- Covers the front half of a flat robot's top, under a turning load pad.
- Datum: pad axis at floor level; x right, y rearward, z up, mm.
- Rests at z 200. Screw points: M4 at (±194, −260); M5 at (±288, −158) and (±288, −248). These frame parts may be 0.5 out of place.
- Steel tabs, also at z 200, support it at x ±190 to ±250, y ±30.
- The frame's steel side walls end at z 200 too, at x ±190 to ±198, from y −358 rearward.
- The pad's underside turns at z 228 when down, and lifts 60 from there.
- A bellows, 340 × 478 with 44 corners, stands round the axis.
- Wheel arches stand outside x 303; above z 200 they keep within y ±61, and end at z 216.
- The tyres reach in under it from x 274. Their tops are at z 200, and rise by up to 6.
- It is flush with the body's walls, which end at z 200. There the whole body is 624 × 893, with ends of radius 695 and corners of 85; its sides lean in by 3.5° and its ends by 7°.
- Two lamp recesses in the front wall, 19 wide, run out in its edge at (±269, −392).
- Touch screen at y −285: body 107 × 63, bezel 134 × 74, two screws 122 apart.
- Two Wi-Fi antennas, 70 × 18, at (±60, −393), must send upward through it.
- Hands may lean on it. 2,000 a year.

The antennas rule out metal. ABS lets them send, and injection moulding gives the screen's bosses, the ribs and the screw wells in one piece, with 3 mm walls.

The top lies at z 217, 11 mm under the pad, and a bevel takes its outer edge down to z 204. The opening round the bellows leaves 3 mm all round. It also cuts deep into the panel, so ribs 2.2 mm thick stiffen what is left against a leaning hand. Two short feet near the middle stand on the steel tabs.

By themselves, the ribs are too weak for that hand. Of 200 N in the middle at y −360, about 170 N falls on the cross rib at y −345, and the rest on the front edge. The M4 screws, 388 mm apart, sit 85 mm behind it and can't clamp its ends, so that makes 170 × 388 / 4 = 16,500 N mm. The rib is 8 mm deep and has, with 100 mm of panel, a section modulus of about 82 mm³, so it sees 200 MPa; ABS yields near 40. Deeper ribs don't cure it: three of 14 mm, down to z 200, would still see about 40 MPa. So two bosses on the rib, 100 mm either side of the middle, hold a zinc-plated steel bar under it with countersunk tapping screws, 2.9 × 13 mm. The bar, 25 × 6 mm and 396 mm long, fills the 6 mm between the rib and the side walls, and stands on them. With 25 × 6² / 6 = 150 mm³ it sees 110 MPa, where mild steel yields at 235, and it bends by about 2 mm. The countersinks take a quarter of its width, but a hand there bends it by a quarter less. It lies 26 mm behind the antennas, so they still send upward. The bar is a piece of its own; the model below is the cover alone.

The pad also traps fingers: it comes down from 71 mm above the top to 11 mm, where a finger needs 25 mm. The cover can't give that height, so the trap stays, and the top warns of it with a yellow hand-crushing sign (ISO 7010 W024), 25 mm high, at (±160, −382), in front of the pad's end. Each sign is printed on an adhesive label, 31 × 27 mm, in a recess 0.4 mm deep that shields its edges.

The screws sit in wells whose 3 mm floors rest at z 200. Their holes are 1 mm over size, which takes up 0.5 mm of error each way.

The screen drops into a 108 × 64 mm opening with a boss at each side. A shallow recess takes a trim strip, 212 × 22 mm, above the antennas. Wells, ribs and notches have draft along the vertical pull.

The part in build123d (millimetres):

```python
"""Front cover."""

import math
from functools import cache
from build123d import *

def polar(r, angle, about=(0, 0)):
    return about[0] + r * math.cos(math.radians(angle)), about[1] + r * math.sin(math.radians(angle))


def heading(a, b):
    return math.degrees(math.atan2(b[1] - a[1], b[0] - a[0]))


def rise(run, angle):
    return run * math.tan(math.radians(angle))


LENGTH = 940
WIDTH = 650
HEIGHT = 253
SIDES = (-1, 1)
SKIN_W, SKIN_L, SKIN_R, SKIN_CORNER = 320, 462, 695, 85  # half width, half length and radii of the robot's body at its lower edge, z 72
SIDE_LEAN, END_LEAN, DRAFT = 3.5, 7, 1
SHELL_Z = 72
SEAM_Z = 200
TOP_Z = 217
SEAM = 0.4
SKIN = 3
BEVEL = [(SEAM_Z, 0, 0), (204, 0, 0), (213, 5, 9), (TOP_Z, 13, 21)]  # height, and how far side and end are drawn in
NOSE_W = (53, 35)
STRIP_Y, STRIP = -393, (212, 22, 2)
SCREEN_Y = -285
SCREEN_CUT = (108, 64)
SCREEN_SCREW_X = 61
SCREEN_BOSS = (6.5, 8)
WALL_SCREWS, COVER_SCREWS, COVER_PLAY = [(194, 260)], [(288, 158), (288, 248)], 1  # the pad turns clear of each screw, and the cover slides out under it
COVER_RIB_X, COVER_RIB_Y, COVER_RIB_Z, COVER_RIB_T, COVER_FOOT = 238, -345, 206, 2.2, (214, -16)
BAR_SCREW_X, BAR_BOSS, BAR_HOLE = 100, 6.5, 2.3  # a steel bar, 25 x 6 x 396, is screwed under the cross rib and stands on the side walls
SIGN_AT, SIGN = (160, -382), (32, 28, 0.4)  # recesses for the hand-crushing signs
ARCH_BORE = 110
ARCH_X = 323
ARCH_END = 66
LAMP_NOTCH_AT, LAMP_NOTCH = (269, -392), (17, 30, 3)  # each lamp's recess runs out in the cover's bevel
WHEEL_D = 200
WHEEL_AT = (0, WHEEL_D / 2)
POST_X = 303
BELLOWS = (312, 450, 30)
BELLOWS_DEPTH = 14
BASE = (Align.CENTER, Align.CENTER, Align.MIN)
HANG = (Align.CENTER, Align.CENTER, Align.MAX)
CUT = Mode.SUBTRACT


def block(x, y, z):
    """A box between two values on each axis."""
    return Solid.make_box(x[1] - x[0], y[1] - y[0], z[1] - z[0], Plane((x[0], y[0], z[0])))


def plan(half_w, half_l, end_r, corner):
    """The outline from above: straight sides, an arc across each end, round corners."""
    centre = (0, end_r - half_l)
    sweep = math.degrees(math.asin((half_w - corner) / (end_r - corner)))
    x, y = polar(end_r, sweep - 90, centre)
    start = polar(end_r - corner, sweep - 90, centre)[1]
    with BuildSketch() as sketch:
        with BuildLine():
            for s in SIDES:
                RadiusArc((-s * half_w, s * start), (-s * x, s * y), -corner)
                ThreePointArc((-s * x, s * y), (0, -s * half_l), (s * x, s * y))
                RadiusArc((s * x, s * y), (s * half_w, s * start), -corner)
                Line((s * half_w, s * start), (s * half_w, -s * start))
        make_face()
    return sketch.sketch


def lofted(sections):
    """A solid through (z, sketch) sections, with straight flanks."""
    with BuildPart() as part:
        for z, sketch in sections:
            with BuildSketch(Plane.XY.offset(z)):
                add(sketch)
        loft(ruled=True)
    return part.part


def skin_plan(z, inset=0, side_in=0, end_in=0):
    up = z - SHELL_Z
    return plan(SKIN_W - rise(up, SIDE_LEAN) - inset - side_in, SKIN_L - rise(up, END_LEAN) - inset - end_in, SKIN_R - inset, SKIN_CORNER - inset - side_in)


@cache
def skin(inset=0):
    """The robot's body with its leaning walls, moved inward by inset; the nose is trimmed to it."""
    return lofted([(z, skin_plan(z, inset)) for z in (50, 230)])


def round_bellows(grow):
    """The bellows' inner outline, moved outward."""
    with BuildSketch() as sketch:
        RectangleRounded(BELLOWS[0] + 2 * grow, BELLOWS[1] + 2 * grow, BELLOWS[2] + grow)
    return sketch.sketch


def cover_body(wall, rows):
    """The top with its bevel and nose, less the notches for the wheel arches."""
    with BuildPart() as nose:
        with BuildSketch(Plane.XZ.offset(-STRIP_Y + 20 - wall)):
            Trapezoid(2 * (NOSE_W[0] - wall), TOP_Z - SEAM_Z - 1.5 - wall, heading((NOSE_W[1], 0), (NOSE_W[0], TOP_Z - SEAM_Z)), align=(Align.CENTER, Align.MIN))
        extrude(amount=60)
    with BuildPart() as clipped:
        add(Pos(0, 0, SEAM_Z + 1) * nose.part)
        add(skin(wall + 0.6), mode=Mode.INTERSECT)
    with BuildPart() as part:
        add(lofted(rows))
        add(clipped.part)
        with BuildSketch(Plane.XY.offset(TOP_Z + 1)):
            with Locations(*[(s * ARCH_X, 0) for s in SIDES]):
                RectangleRounded(2 * (ARCH_X - POST_X + 2 + wall), 2 * (ARCH_END + wall), 4 + wall)
        extrude(amount=-30, taper=DRAFT, mode=CUT)
    return part.part


def cover_wells(front, grow):
    """Recesses for the cover's screws, and at the front over the lamps."""
    floor, (wide, long, corner) = SEAM_Z + SKIN - grow, LAMP_NOTCH
    wells = [Pos(s * x, -y, floor) * Cone(6 + grow, 6.5 + grow, 20, align=BASE, mode=Mode.PRIVATE) for s in SIDES for x, y in WALL_SCREWS + COVER_SCREWS]
    with BuildPart() as notches:
        with BuildSketch(Plane.XY.offset(TOP_Z + 1)):
            with Locations(*[(s * LAMP_NOTCH_AT[0], LAMP_NOTCH_AT[1]) for s in SIDES]):
                RectangleRounded(wide + 2 * grow, long + 2 * grow, corner + grow)
        extrude(amount=floor - TOP_Z - 1, taper=DRAFT)
    return wells + list(notches.solids()) * front


@cache
def cover_outside(front):
    wells = cover_wells(front, 0)
    with BuildPart() as part:
        add(cover_body(0, [(z, skin_plan(z, 0, x, y)) for z, x, y in BEVEL]))
        add(block((-WIDTH, WIDTH), (-SEAM / 2, LENGTH), (0, HEIGHT)), mode=CUT)
        add(wells, mode=CUT)
        with BuildSketch():
            add(round_bellows(BELLOWS_DEPTH + 3))
            for d, spots in ((4, WALL_SCREWS), (5, COVER_SCREWS)):
                with Locations(*[(s * x, -y) for s in SIDES for x, y in spots]):
                    Circle((d + COVER_PLAY) / 2)
            if front:
                with Locations((0, SCREEN_Y)):
                    RectangleRounded(*SCREEN_CUT, 3)
                with Locations(*[(s * SCREEN_SCREW_X, SCREEN_Y) for s in SIDES]):
                    Circle(1.15)
        extrude(amount=HEIGHT, mode=CUT)
        if front:
            with BuildSketch(Plane.XY.offset(TOP_Z - STRIP[2])):
                with Locations((0, STRIP_Y)):
                    RectangleRounded(STRIP[0] + 0.6, STRIP[1] + 0.6, 5.3)
            extrude(amount=10, mode=CUT)
            with BuildSketch(Plane.XY.offset(TOP_Z - SIGN[2])):
                with Locations(*[(s * SIGN_AT[0], SIGN_AT[1]) for s in SIDES]):
                    RectangleRounded(SIGN[0], SIGN[1], 2)
            extrude(amount=10, mode=CUT)
            with Locations(*[(s * BAR_SCREW_X, COVER_RIB_Y, TOP_Z - SKIN) for s in SIDES]):
                Cylinder(BAR_HOLE / 2, TOP_Z - SKIN - SEAM_Z, align=HANG, mode=CUT)  # blind, from below
    return part.part


@cache
def cover_room(front):
    rows = [(SEAM_Z - 8, skin_plan(SEAM_Z - 8, SKIN)), (203, skin_plan(203, SKIN)), (211, skin_plan(211, SKIN, 4.5, 8.5)), (TOP_Z - SKIN, skin_plan(TOP_Z - SKIN, SKIN, 11, 19))]
    wells = cover_wells(front, SKIN)
    with BuildPart() as part:
        add(cover_body(SKIN, rows))
        add(block((-WIDTH, WIDTH), (10, LENGTH), (0, HEIGHT)), mode=CUT)
        with BuildSketch(Plane.YZ):  # room for the tyres
            with Locations(WHEEL_AT):
                Circle(ARCH_BORE)
            with Locations((0, SEAM_Z - 8)):
                Rectangle(2 * ARCH_BORE, 30, align=(Align.CENTER, Align.MIN), mode=Mode.INTERSECT)
            with Locations((10, 0)):
                Rectangle(ARCH_BORE, LENGTH, align=(Align.MIN, Align.CENTER), mode=CUT)
        extrude(amount=POST_X + 1, both=True)
        add(wells, mode=CUT)
        ribs = [((s * COVER_RIB_X, -250), (COVER_RIB_T, 440), COVER_RIB_Z) for s in SIDES] + [((0, COVER_RIB_Y), (WIDTH, COVER_RIB_T), COVER_RIB_Z)]
        for at, size, low in ribs + [((s * COVER_FOOT[0], COVER_FOOT[1]), (COVER_RIB_T, 22), SEAM_Z) for s in SIDES]:
            with BuildSketch(Plane.XY.offset(TOP_Z)):
                with Locations(at):
                    Rectangle(*size)
            extrude(amount=low - TOP_Z, taper=DRAFT, mode=CUT)
        if front:
            with BuildSketch(Plane.XY.offset(TOP_Z - STRIP[2] - SKIN)):
                with Locations((0, STRIP_Y)):
                    RectangleRounded(STRIP[0] + 2 * SKIN, STRIP[1] + 2 * SKIN, 8)
            extrude(amount=10, mode=CUT)
            with Locations(*[(s * SCREEN_SCREW_X, SCREEN_Y, TOP_Z) for s in SIDES]):
                Cone(SCREEN_BOSS[0] / 2, SCREEN_BOSS[0] / 2 + 0.2, SCREEN_BOSS[1], align=HANG, mode=CUT)
            with Locations(*[(s * BAR_SCREW_X, COVER_RIB_Y, TOP_Z) for s in SIDES]):  # they end level with the rib, on the bar
                Cone(BAR_BOSS / 2, BAR_BOSS / 2 + 0.2, TOP_Z - COVER_RIB_Z, align=HANG, mode=CUT)
    return part.part


outside = cover_outside(True)
room = cover_room(True)

with BuildPart() as part:
    add(outside)
    add(room, mode=CUT)

result = part.part
```
